Two of these halves close round a rubber sleeve under the roof of a pool robot and stop its cable from being pulled out. The sleeve is 17.8 mm across with a 13.3 mm bore, and the cable in it measures 13 mm: a 7 mm core in a soft foam jacket, which ends with the sleeve. Taking the roof's underside as zero, the sleeve hangs straight down and has a 19.8 mm bead from 26.7 mm on. It comes through a 19 mm hole, which the closed pair must not follow when the owner lifts the 11 kg robot out by its cable, with about 110 N. They sit in chlorinated water. With two to a robot, 40,000 are needed a year.

One mould should make both halves, so each has a clear hole in one ear and a pilot hole in the other. Turned half round, two of them meet, and two 4 x 16 mm screws pull them together. Glass-filled nylon keeps the screws' threads and doesn't creep away from the rubber as quickly as a plain plastic.

The lowest 10 mm of the bore is 16.6 mm, so it squeezes the 17.8 mm sleeve by 1.2 mm. The sleeve has 0.3 mm of play on the cable, and the rest is grip. Above that the bore opens to 18 mm and only guides.

At the top each half spreads into a plate, and the pair covers 23 x 32 mm. That can't pass a 19 mm hole. The half parts at its joint face, so it needs no slides.

The grip alone doesn't hold the cable at 110 N. Of the squeeze, 0.45 mm a side is left for the cable, and its 3 mm of foam takes most of that. With a modulus of about 3 MPa the foam presses back with 0.45 MPa on 408 mm², and at a wet friction of 0.3 that holds about 55 N, half of the need. So a collar on the core must take the pull, and I ask the cable's designer for it: 18 mm across and 6 mm long, moulded onto the core right under the sleeve, after the sleeve is threaded on. It passes the 19 mm hole, but not the 16.6 mm bore. The cable doesn't have it yet, and until it does, the pair holds only half of the pull, so the clamp shouldn't be made before.

A pull draws the collar against the sleeve's end. Should the rubber give way, the collar stops 3 mm further up, at the clamp's lower face, so the core needs that much slack on its way to the plug. There it overlaps the clamp by 0.7 mm a side, or 38 mm², and the full 110 N presses with 2.9 MPa. That is little for a hard plastic, but a soft collar would squeeze through as the sleeve does. The plastic must also fuse with the core's skin: on 132 mm² the pull shears that joint with 0.8 MPa, and a fused one bears several times as much. The clamp half needs no other shape for the collar, which is part of the cable and isn't in the model below.

The part in build123d (millimetres):

```python
"""Cable clamp."""

import math
from functools import cache
from build123d import *

DRAFT, RIB_DRAFT = 1.0, 0.6
PILOT = 0.8  # core hole over the size of a thread-forming screw
TAIL_D = 17.8
CLAMP_TOP, CLAMP_Z, CLAMP_END, CLAMP_BORE, CLAMP_EAR, CLAMP_SEAT = -3.5, -26, -30, 16.6, 12.5, 7.4
FRONT = Plane.XZ
PLAN = Plane.XY
CUT, KEEP = Mode.SUBTRACT, Mode.INTERSECT


def slope(degrees):
    return math.tan(math.radians(degrees))


def sketch(corners, plane=PLAN, at=0.0):
    """A face through corners (u, v) or (u, v, radius), on the plane moved by at."""
    points, ends, edges = [Vector(c[0], c[1]) for c in corners], [], []
    for k, (corner, point) in enumerate(zip(corners, points)):
        radius = corner[2] if len(corner) > 2 else 0
        back, on = (points[k - 1] - point).normalized(), (points[(k + 1) % len(points)] - point).normalized()
        half = math.acos(max(-1, min(1, back.dot(on)))) / 2
        if radius:
            run = radius / math.tan(half)
            ends.append((point + back * run, point + (back + on).normalized() * radius * (1 / math.sin(half) - 1), point + on * run))
        else:
            ends.append((point,))
    for here, there in zip(ends, ends[1:] + ends[:1]):
        if len(here) == 3:
            edges.append(Edge.make_three_point_arc(*here))
        if (there[0] - here[-1]).length > 1e-4:
            edges.append(Edge.make_line(here[-1], there[0]))
    return Face(Wire(edges)).moved(plane.offset(at).location)


def inset(corners, gap):
    """The same corners, gap further inside."""
    points, out = [Vector(c[0], c[1]) for c in corners], []
    hand = math.copysign(1, sum(a.cross(b).Z for a, b in zip(points, points[1:] + points[:1])))
    for k, (corner, point) in enumerate(zip(corners, points)):
        a, b = (point - points[k - 1]).normalized(), (points[(k + 1) % len(points)] - point).normalized()
        moved = point + Vector(-a.Y - b.Y, a.X + b.X) * (hand * gap / (1 + a.dot(b)))
        radius = corner[2] if len(corner) > 2 else 0
        out.append((moved.X, moved.Y, radius and max(radius - gap * hand * math.copysign(1, a.cross(b).Z), 0.3)))
    return out


def span(u0, u1, v0, v1, radius=0):
    return [(u0, v0, radius), (u1, v0, radius), (u1, v1, radius), (u0, v1, radius)]


def drafted(corners, plane, start, end, draft=DRAFT):
    """Two sketches for a loft: the outline at start, and the same drawn in by the draft at end."""
    return [sketch(corners, plane, start), sketch(inset(corners, abs(end - start) * slope(draft)), plane, end)]


def prism(corners, plane, start, end, draft=DRAFT):
    if not draft:
        return Solid.extrude(sketch(corners, plane, start), plane.z_dir * (end - start))
    return Solid.make_loft([face.outer_wire() for face in drafted(corners, plane, start, end, draft)], ruled=True)


def peg(d, plane, u, v, start, end, draft=RIB_DRAFT):
    """A boss or core pin, d across at start and drawn in toward end."""
    base = Plane(plane.from_local_coords((u, v, start)), x_dir=plane.x_dir, z_dir=plane.z_dir * math.copysign(1, end - start))
    length = abs(end - start)
    return Solid.make_cone(d / 2, d / 2 - length * slope(draft), length, base) if draft else Solid.make_cylinder(d / 2, length, base)


def pilot(size, plane, u, v, mouth, floor):
    """The cored hole for a thread-forming screw."""
    return peg(size * PILOT + abs(floor - mouth) * slope(RIB_DRAFT), plane, u, v, mouth, floor)


@cache
def make_cable_clamp():
    """One of two halves that squeeze the rubber sleeve onto the cable and bear on the roof's underside, which lies at z = CLAMP_TOP; z points up.
    The 18 mm collar that the cable's core still needs can't pass CLAMP_BORE."""
    with BuildPart() as half:
        add(peg(22.4, PLAN, 0, 0, CLAMP_END, CLAMP_TOP, 0))
        loft(drafted(span(-11.6, 11.6, CLAMP_TOP - 2.8, CLAMP_TOP), FRONT, 0, 16, RIB_DRAFT), ruled=True)
        add(prism(span(-20, 20, CLAMP_END, CLAMP_TOP), FRONT, 0, 16, RIB_DRAFT), mode=KEEP)
        add([peg(8, FRONT, -CLAMP_EAR, CLAMP_Z, 0, CLAMP_SEAT), peg(8, FRONT, CLAMP_EAR, CLAMP_Z, 0, 10)])
        grip = 2 * CLAMP_Z - CLAMP_END + 2
        revolve(sketch([(0, CLAMP_END), (CLAMP_BORE / 2, CLAMP_END), (CLAMP_BORE / 2, grip), (TAIL_D / 2 + 0.1, grip + 1), (TAIL_D / 2 + 0.1, CLAMP_TOP), (0, CLAMP_TOP)], FRONT), Axis.Z, mode=CUT)
        add([peg(4.3, FRONT, -CLAMP_EAR, CLAMP_Z, 0, 12, 0), pilot(4, FRONT, CLAMP_EAR, CLAMP_Z, 0, 10)], mode=CUT)
    return half.part


result = make_cable_clamp()
```
